Between a mower's engine and its rotor runs a shaft with a belt pulley at each end. It passes on 53 Nm at 3,225 rpm.

Datum is the mounting face of the left bearing unit; positions count to the right. Two UCF205 units, 25 mm bore with grub screws, have their faces at 0 and 232.5 mm, and their inner rings lie 2 to 36 mm beyond those faces. The left pulley occupies -99.5 to -49.5 mm and is pulled sideways with 1.7 kN. The right one occupies 271.5 to 321.5 mm, with 1.9 kN. Both have hubs 45 mm long from the inner face, and will be bored to suit the shaft. From -41 to -2 mm the shaft runs inside a fixed sleeve of 30 mm bore.

It goes in from the right through both bearings, and the pulleys must come off for service. 300 a year.

Because it slides through both bearings, nothing on the shaft may be thicker than 25 mm. The bearing's balls stand 16 mm from its face, so the left pulley overhangs by 90.5 mm: 1.7 kN x 90.5 mm = 154 Nm, or 100 MPa in a 25 mm section. C45 carries that.

The middle is plain at 24.98 mm, as grub-screw bearings want a close fit at this speed. It also leaves 2.5 mm all round in the sleeve.

Each end is a 1:10 cone, 43 mm long. An M10 bolt in the tapped end draws the pulley on without play, yet it comes off again. The cone stops 2 mm short of the hub's outer end, so the bolt's washer presses on the hub and not on the shaft. A 6 mm key backs up each cone.

The shaft is 407 mm long. It is turned on centres, half from each end, with each bearing seat and its cone in one cut so that the pulley runs true.

CAD program (build123d, mm):

```python
"""Countershaft. Z runs to the right from the shaft's left end, which lies 92.5 mm to the left of the left bearing unit's face.
FIRST_Y and SIDE_Y are the left faces of the two pulleys, counted from the mower's middle."""

import math
from build123d import *

PITCH = {3: 0.5, 4: 0.7, 5: 0.8, 6: 1, 8: 1.25, 10: 1.5, 12: 1.75, 16: 2}
END_THREAD, END_DEPTH = 10, 26  # tapped hole in a shaft's end
THREAD_CENTRE_DEPTH = 10
KEY_SEAT = {6: (3.5, 2.8), 8: (4, 3.3), 6.35: (3.2, 3.4)}  # DIN 6885 and 1/4 inch: depth in shaft and hub
SHAFT_D = 25
PULLEY_WIDTH = 50
PULLEY_FACE = ((78, 2), (40, 5))  # diameter and depth of the steps in a pulley's outer face
TAPER, PULLEY_BORE = 10, 22  # the end bolts draw the pulleys on to 1:10 cones; keyways count from this diameter
CONE_LENGTH, CONE_KEY = PULLEY_WIDTH - PULLEY_FACE[1][1] - 2, 22  # from the cone's large end
FIRST_Y = 179
SIDE_Y = 550
PULLEY_KEY = (6, 32)
UP = (Align.CENTER, Align.CENTER, Align.MIN)


def under(x, y, z):
    return Location((x, y, z), (180, 0, 0))


def outline(points):
    """A polygon; a corner's third number rounds it."""
    with BuildSketch() as sketch:
        Polygon(*[p[:2] for p in points], align=None)
        for x, y, *radius in points:
            if radius:
                fillet(sketch.vertices().sort_by_distance((x, y, 0))[0], radius[0])
    return sketch.sketch


def prism(sketch, plane, start, end, mode=Mode.ADD):
    extrude(plane.offset(start) * sketch, amount=end - start, dir=plane.z_dir, mode=mode)


def holes(places, d, plane=Plane.XY, start=-2000, end=2000, travel=0, angle=0):
    """Round holes, or slots with that travel."""
    with BuildSketch() as sketch:
        with Locations(*places):
            SlotCenterToCenter(travel, d, rotation=angle) if travel else Circle(d / 2)
    prism(sketch.sketch, plane, start, end, Mode.SUBTRACT)


def turned(outside, inside=()):
    """Revolves a profile about Z. Both lists are (diameter, z), with z rising; a third number rounds the corner."""
    inside = inside or [(0, outside[0][1]), (0, outside[-1][1])]
    revolve(Plane.XZ * outline([(d / 2, *rest) for d, *rest in [*outside, *inside[::-1]]]), Axis.Z)


def tapped(place, d, depth):
    """A blind tapped hole along the place's Z, drilled four pitches deeper than its thread."""
    core, full = d - PITCH[d], depth + 4 * PITCH[d]
    profile = [(0, 0), (d / 2, 0), (d / 2, depth), (core / 2, depth), (core / 2, full), (0, full + core / 2 / math.tan(math.radians(70)))]
    revolve(place * (Plane.XZ * outline(profile)), Axis(place.position, Plane(place).z_dir), mode=Mode.SUBTRACT)


def centre_hole(place, depth):
    """A 60 degree centre along the place's Z."""
    with Locations(place):
        Cone(depth * math.tan(math.radians(30)), 0, depth, align=UP, mode=Mode.SUBTRACT)


def keyseat(d, width, middle, length):
    """A round-ended keyway on the +X side of a shaft."""
    holes([(0, middle)], width, Plane.YZ, d / 2 - KEY_SEAT[width][0], d, length - width, 90)


def cone(start, way=1, d=SHAFT_D):
    """A pulley's seat on a shaft of that size, from the pulley's inner face to the shaft's end."""
    tip = SHAFT_D - (CONE_LENGTH - 1) / TAPER
    return [(d, start + way * (SHAFT_D - d) * TAPER), (tip, start + way * (CONE_LENGTH - 1)), (tip - 2, start + way * CONE_LENGTH)]


JOURNAL_D = SHAFT_D - 0.02
COUNTER_Y = FIRST_Y + PULLEY_WIDTH - CONE_LENGTH
COUNTER_LENGTH = SIDE_Y + CONE_LENGTH - COUNTER_Y
COUNTER_OUTSIDE = cone(CONE_LENGTH, -1, JOURNAL_D)[::-1] + cone(SIDE_Y - COUNTER_Y, d=JOURNAL_D)
COUNTER_KEYS = [CONE_LENGTH - CONE_KEY, SIDE_Y - COUNTER_Y + CONE_KEY]

with BuildPart() as counter:
    turned(COUNTER_OUTSIDE)
    for end, middle in zip((Pos(), under(0, 0, COUNTER_LENGTH)), COUNTER_KEYS):
        tapped(end, END_THREAD, END_DEPTH)
        centre_hole(end, THREAD_CENTRE_DEPTH)
        keyseat(PULLEY_BORE, PULLEY_KEY[0], middle, PULLEY_KEY[1])

result = counter.part
```
